Background: a robot's shoulder ends its travel when a steel pin on the arm meets a steel face. Something has to lie between the two, so that slow contacts make no dent or clang.

Requirements:
- It sits on the pin, which is 20 mm in diameter and stands 38 mm out of its holder.
- The last 18 mm of the pin meet the face, from either side.
- Force up to 5.5 kN at the drive's peak. In a crash the pin itself bends and this part may be lost.
- A sensor looks at the pin's steel tip from below.
- Pin and part are withdrawn together through a window 33 mm wide.
- It must stay on without tools or glue, hanging downward, in a dry hall.
- 300 a year.

A plain sleeve works from both sides and needs no clocking, so I cut it from urethane tube; no mould is needed. Over a 17 mm contact and the pin's 20 mm width, 5.5 kN presses it with 16 MPa. That calls for a tough elastomer and not a foam.

The outside is 32 mm, with a wall of about 6 mm. Stretched over the pin it grows slightly, which leaves about 0.3 mm on each side in the window. The bore is 19.5 mm, so the sleeve is stretched over the pin and holds itself there by friction. Its length is 37 mm: it covers all but the last 1 mm of the struck zone, so the steel tip stays foremost for the sensor.

CAD program (build123d, mm):

```python
"""Shoulder buffer."""

from collections import namedtuple
from build123d import *

Pin = namedtuple("Pin", "d radius seat free struck buffer bowed")  # bowed: holder and window curve about the joint's axis
SHOULDER_PIN, ELBOW_PIN = Pin(20, 72, 25, 20, 18, 32, True), Pin(16, 50, 22, 25, 14, 26, False)


def outline(corners, plane=Plane.XY):
    """A sketch through corners (u, v), or (u, v, radius) where they are round."""
    with BuildSketch(plane) as sketch:
        with BuildLine():
            Polyline([c[:2] for c in corners], close=True)
        make_face()
        for u, v, radius in (c for c in corners if len(c) > 2):
            fillet(sketch.vertices().sort_by_distance((u, v, 0))[0], radius)
    return sketch.sketch


def turned(corners, mode=Mode.ADD, arc=360):
    """Revolves the half section (r, z) about Z."""
    return revolve(outline(corners, Plane.XZ), Axis.Z, arc, mode=mode)


def tube(outside, bore, bottom, top, mode=Mode.ADD):
    return turned([(bore / 2, bottom), (outside / 2, bottom), (outside / 2, top), (bore / 2, top)], mode)


def buffer_size(pin):
    """Outside and bore of a sleeve, which is stretched over its pin."""
    return pin.buffer, pin.d - 0.5


SHOULDER_BUFFER_HIGH, ELBOW_BUFFER_HIGH = (pin.free + pin.struck - 1 for pin in (SHOULDER_PIN, ELBOW_PIN))
size = buffer_size(SHOULDER_PIN)
high = SHOULDER_BUFFER_HIGH

with BuildPart() as buffer:
    tube(*size, 0, high)

result = buffer.part
```
